- One of two brackets by which a fork truck lifts a 1,200 kg robot; 300 a year.
- Datum: the robot's vertical axis, with y pointing outward over this bracket, on the base's seat.
- Seat: a flat pad 224 wide, reaching out to y = 315. Five M16 threads at (0, 290), (±90, 290) and (±90, 258).
- The round base rises through the seat's level with a radius of 249.
- Two steel fork pockets stand on the bracket, each 100 long and 196 wide, covering x = 135 to 235 on either side and y = 291 to 487.
- The tines push the pockets upward: 6 kN on each bracket, twice that in a jolt, centred at y = 389.
- It is handled by fitters, and stays on the robot in a foundry.

The tines lift 99 mm outside the outer screw row, so a jolt of 12 kN bends the plate there with 1,190 N m. I count only the 224 mm over the pad, less three 17.5 mm holes. At 12 mm thick that strip has a section modulus of 4,120 mm³ and sees 289 MPa. S235 would yield, so the plate is S355, which also welds well to the pockets.

The outline is laser-cut, 470 long so that it ends flush with the pockets. Its inner edge follows the base at a radius of 252, which leaves 3 mm of clearance and lets the plate reach in behind the inner screws. The two inner corners are rounded to 50. The outline's upper and lower edges are broken by 0.5 mm for the people who handle it. That alone would leave the 12 mm upright edges at the two outer corners sharp, so the laser rounds these corners to 1 mm.

CAD program (build123d, mm):

```python
"""Fork plate. It is drawn toward -y, half a turn about the robot's axis from the brief's datum; z = 0 is the seat."""

from collections import namedtuple
from functools import cache
from build123d import *

CLEARANCE = {3: 3.4, 4: 4.5, 5: 5.5, 6: 6.6, 8: 9, 10: 11, 12: 13.5, 16: 17.5}
COUNTERBORE = {4: 8, 5: 10, 6: 11, 8: 15, 10: 18, 12: 20, 16: 26}
BREAK = 0.5  # on the outline's upper and lower edges
WAYS = {"+X": (1, 0, 0), "-X": (-1, 0, 0), "+Y": (0, 1, 0), "-Y": (0, -1, 0), "+Z": (0, 0, 1), "-Z": (0, 0, -1)}


def facing(way, x=0, y=0, z=0):
    """The plane of a face that looks that way."""
    return Plane((x, y, z), (0, 1, 0) if "X" in way else (1, 0, 0), WAYS[way])


Holes = namedtuple("Holes", "plane points d depth tap tap_depth through bore bore_depth ream", defaults=(0, 0, False, 0, 0, False))


def cleared(plane, points, size, depth, sunk=0):
    return Holes(plane, points, CLEARANCE[size], depth, through=True, bore=COUNTERBORE[size] if sunk else 0, bore_depth=sunk)


FORK_SCREWS = [(0, -290), (90, -290), (-90, -290), (90, -258), (-90, -258)]
FORK_LENGTH, FORK_INNER, FORK_OUTER, FORK_THICKNESS, FORK_CLEAR, FORK_CORNER = 470, 225, 487, 12, 252, 50
FORK_OUTER_ROUND = 1  # on the upright edges at the outer corners; larger than BREAK, which runs round them


def outline(points, plane=Plane.XY):
    """A polygon as a face; a third number rounds that corner."""
    face = Face(Wire.make_polygon([p[:2] for p in points]))
    for x, y, *radius in points:
        if radius:
            face = face.fillet_2d(radius[0], [face.vertices().sort_by_distance((x, y, 0))[0]])
    return plane.location * face


def hole_section(h):
    """Half a hole in (r, z), from just above its face; blind ones end in the drill's point."""
    steps = [(h.bore, h.bore_depth)] * bool(h.bore) + [(h.tap, h.tap_depth + h.through)] * bool(h.tap)
    if not (h.tap and h.through):
        steps.append((h.d, h.depth + h.through))
    points, z = [(0, 0.5)], 0.5
    for d, depth in steps:
        points += [(d / 2, z), (d / 2, -depth)]
        z = -depth - (0.3 * (d - h.tap) if h.tap and d == h.bore else 0)
    return points + [(0, z if h.through else z - 0.3 * h.d)]


def drill(holes):
    for h in holes.values() if isinstance(holes, dict) else holes:
        bit = Solid.revolve(outline(hole_section(h), Plane.XZ), 360, Axis.Z)
        with Locations(*spots(h)):
            add(bit, mode=Mode.SUBTRACT)


def spots(h, sunk=0):
    return [h.plane.location * Pos(x, y, -sunk) for x, y in h.points]


def fork_outline():
    with BuildSketch() as plate:
        half = FORK_LENGTH / 2
        add(outline([(-half, -FORK_OUTER, FORK_OUTER_ROUND), (half, -FORK_OUTER, FORK_OUTER_ROUND), (half, -FORK_INNER, FORK_CORNER), (-half, -FORK_INNER, FORK_CORNER)]))
        Circle(FORK_CLEAR, mode=Mode.SUBTRACT)
    return plate.face()


FORK_HOLES = [cleared(facing("+Z", z=FORK_THICKNESS), FORK_SCREWS, 16, FORK_THICKNESS)]


@cache
def make_fork_plate():
    with BuildPart() as plate:
        extrude(fork_outline(), FORK_THICKNESS, (0, 0, 1))
        chamfer(plate.edges().filter_by(Plane.XY), BREAK)
        drill(FORK_HOLES)
    return plate.part


result = make_fork_plate()
```
